A robotic thumb ends in this piece, which presses objects against the fingers with about 3 N and should reach about 30 mm beyond its axle, the datum. It turns from 11° bent back to 107.5° flexed in a metal fork with a 12 mm gap, 17 mm wide over its cheeks and 16 mm deep, whose cheeks end 5.7 mm ahead of the axle, square at the back, and whose slot floor lies 10.1 mm behind it; the 2 mm axle turns with the tip, in bearings in the cheeks. Two 0.4 mm tendons, of which the flexor pulls up to 59 N, come round an idling pulley 10 mm across and 3.8 wide and are tied in the tip, and five tips a year are wanted.

The tip needs a broad pad, a narrow neck for the fork, and stops at both ends of its travel. I print it in PLA on its side. The layers then run along the neck, and bending doesn't peel them apart.

The pad is a block of 19 × 17.5 × 20 mm with 4.5 mm rounds, tilted 15° so that its gripping face leans toward the end. The neck is 11.2 mm wide, with a 4.2 mm slot for the pulley and a reamed bore that grips the axle.

A heel across the back is set at 11°, so it meets the cheeks' square ends flat when the thumb is bent back. In front, the neck's shoulder comes down on the slot's floor at 107.5°. 

Each tendon is tied round a 1 mm steel pin in a 3.2 mm well at the pad's root, where the knot lies sunk.

The part in CadQuery (millimetres):

```python
"""Thumb tip."""

from math import cos, radians, sin
import cadquery as cq

LINK_W = 17
EYE_R = 5.7
EYE_PLAY = 0.3
TONGUE_W = 11.2
PULLEY_SLOT = 4.2
THRUST_D, THRUST_H, AXLE_LEAD_IN = 3.2, 0.3, 2.3  # bears on the inner rings
PIN_D = 1
AXLE_D = 2
EDGE = 0.2
GLUE = 0.1
PRESS = 0.02
THUMB_DISTAL = 30.7
IP_RANGE = (-11, 107.5)
FORK_H = 16
PAD_W, PAD_L, PAD_H, PAD_ROUND, PAD_TILT, PAD_SET_BACK, NECK_H = 19, 17.5, 20, 4.5, -15, 2.5, 14
PAD = cq.Plane(cq.Location((0, THUMB_DISTAL - (PAD_L + PAD_ROUND) / 2, -PAD_SET_BACK), (1, 0, 0), PAD_TILT))
FORK_STOP, PAD_HEEL = EYE_R, (5, 1.8)
SIDES = (-1, 1)


def point(frame, x=0, y=0, z=0):
    return frame.toWorldCoords((x, y, z))


def polar(r, angle, about=(0, 0)):
    return about[0] + r * cos(radians(angle)), about[1] + r * sin(radians(angle))


def cut_tongue(body):
    """A link's near end: two lugs round the pulley, with the axle's bore."""
    for s in SIDES:
        body = body.cut(
            cq.Workplane("YZ").workplane(offset=s * TONGUE_W / 2).circle(EYE_R + EYE_PLAY).extrude(s * EYE_R)
        )
    return (
        body.union(cq.Workplane("YZ").circle(THRUST_D / 2).extrude(TONGUE_W / 2 + THRUST_H, both=True))
        .cut(cq.Workplane("YZ").circle(EYE_R + EYE_PLAY).extrude(PULLEY_SLOT / 2, both=True))
        .cut(cq.Workplane("YZ").circle((AXLE_D - PRESS) / 2).extrude(LINK_W, both=True))
        .cut(
            cq.Workplane(
                obj=cq.Solid.makeCone(
                    AXLE_LEAD_IN / 2,
                    0,
                    AXLE_LEAD_IN / 2,
                    cq.Vector(TONGUE_W / 2 + THRUST_H, 0, 0),
                    cq.Vector(-1, 0, 0),
                )
            )
        )
    )


def thumb_anchors():
    return [point(PAD, 0, 3 - PAD_L / 2, s * (PAD_H / 2 - 4)) for s in SIDES]


neck = [point(PAD, 0, 1 - PAD_L / 2, s * NECK_H / 2) for s in SIDES]
shoulder = point(PAD, 0, -4 - PAD_L / 2, NECK_H / 2)

root = cq.selectors.DirectionMinMaxSelector(PAD.yDir, directionMax=False)
tip = cq.Workplane(PAD).box(PAD_W, PAD_L, PAD_H).edges(-root).fillet(PAD_ROUND)

corners = [polar(EYE_R - EDGE, -80), *[(p.y, p.z) for p in (*neck, shoulder)], polar(EYE_R - EDGE, 60)]
tongue = (
    cq.Workplane("YZ")
    .polyline(corners)
    .close()
    .extrude(TONGUE_W / 2, both=True)
    .union(cq.Workplane("YZ").circle(EYE_R).extrude(TONGUE_W / 2, both=True))
)
heel = (  # its heel meets the cheeks' ends squarely
    cq.Workplane("XY")
    .box(LINK_W, *PAD_HEEL, centered=(True, False, False))
    .translate((0, FORK_STOP, -FORK_H / 2))
    .rotate((0, 0, 0), (1, 0, 0), -IP_RANGE[0])
)
tip = cut_tongue(tip.union(tongue).union(heel))
tip = tip.cut(cq.Workplane(PAD).center(0, -PAD_L).box(PULLEY_SLOT, PAD_L, 2 * PAD_H))

for p in thumb_anchors():  # wells for the knots, round the anchor pins
    well = cq.Plane(origin=p - PAD.yDir * 4, xDir=(1, 0, 0), normal=PAD.yDir)
    tip = tip.cut(cq.Workplane(well).circle((PULLEY_SLOT - 1) / 2).extrude(6))
    tip = tip.cut(cq.Workplane("YZ").center(p.y, p.z).circle((PIN_D + GLUE) / 2).extrude(PAD_W, both=True))

result = tip
```
